A telescopic pallet fork has two fixed arms, and each arm stands on a crane's cross-beams at both its ends. This part joins one end of an arm to a beam.

- The arm's two upright steel walls are 20 mm thick, with their inner faces 130 mm apart, centred on the part. Their lower edges are cut to suit it.
- The beam has a machined top, 150 mm wide, with holes for two M16 bolts 250 mm apart across the arm, and a 16 mm dowel midway between them.
- The dowels set the drive shafts of both arms in line.
- With the fork fully out and the crane hoisting, the rear end of an arm pulls up with 10.5 kN.
- The underside must lie in one plane with that of the arm's other end.
- Dry indoor air; 480 a year.

The part spreads two walls onto two bolts, so a flat plate is enough. I cut it by laser from 20 mm S355, which welds directly to the walls. Welding pulls it out of flat, so its sole is faced afterwards, together with that of the arm's other end, and 18 mm remains.

It is 300 x 100 mm, which leaves 25 mm from each bolt's centre to the end and stays within the beam. The bolts stand 40 mm outside the walls, where a spanner reaches them. At 5.25 kN each they bend the plate at the wall with 5,250 x 40 / (100 x 18² / 6) = 39 MPa, so stiffness and flatness matter more than strength.

The bolt holes are 18 mm and leave play. The 16 mm dowel hole in the middle does the locating, and it is bored in the same set-up as the facing. Paint finishes it with the weldment.

The dowel hole is round at one end of each arm only. Two close round holes, 1,200 mm apart, go over two fixed dowels only if both spacings agree to a hundredth or two of a millimetre, which the welded arm and the crane's beams can't be relied on to do. So the foot at one end, the same end on both arms, has a slot in place of the round hole, 16 mm wide across the arm and 18 mm long along it, milled in that same set-up. It gives 1 mm either way, as the bolt holes do. The round hole at the other end places the arm lengthwise, and the slot keeps it straight.

All 480 feet are cut alike, and 240 of them get the slot after welding. The model shows the slotted foot; with `SLOTTED = False` it builds the round-holed one.

The model, in CadQuery:

```python
"""Foot."""

import cadquery as cq

FOOT_W, FOOT_L, FOOT_T = 300, 100, 18  # 20 mm plate with its sole faced
FOOT_HOLE, FOOT_HOLE_PITCH = 18, 250  # M16 bolts of the platform
FOOT_DOWEL = 16  # ISO 8734 dowels of the platform put the shafts of both bases in line
FOOT_SLOT, SLOT_CORNER = 18, 7.5  # the slot's length along the arm; it is as wide as the dowel
SLOTTED = True  # at one end of each arm, the same end on both; False builds the other end's foot, with a round hole

foot = (
    cq.Workplane("XY")
    .rect(FOOT_W, FOOT_L)
    .extrude(FOOT_T)
    .edges("|Z")
    .fillet(2)
)

bolt_holes = (
    cq.Workplane("XY")
    .rarray(FOOT_HOLE_PITCH, 1, 2, 1)
    .circle(FOOT_HOLE / 2)
    .extrude(FOOT_T)
)
foot = foot.cut(bolt_holes)

if SLOTTED:
    dowel_hole = (
        cq.Workplane("XY")
        .rect(FOOT_DOWEL, FOOT_SLOT)
        .extrude(FOOT_T)
        .edges("|Z")
        .fillet(SLOT_CORNER)
    )
else:
    dowel_hole = cq.Workplane("XY").circle(FOOT_DOWEL / 2).extrude(FOOT_T)

result = foot.cut(dowel_hole)
```
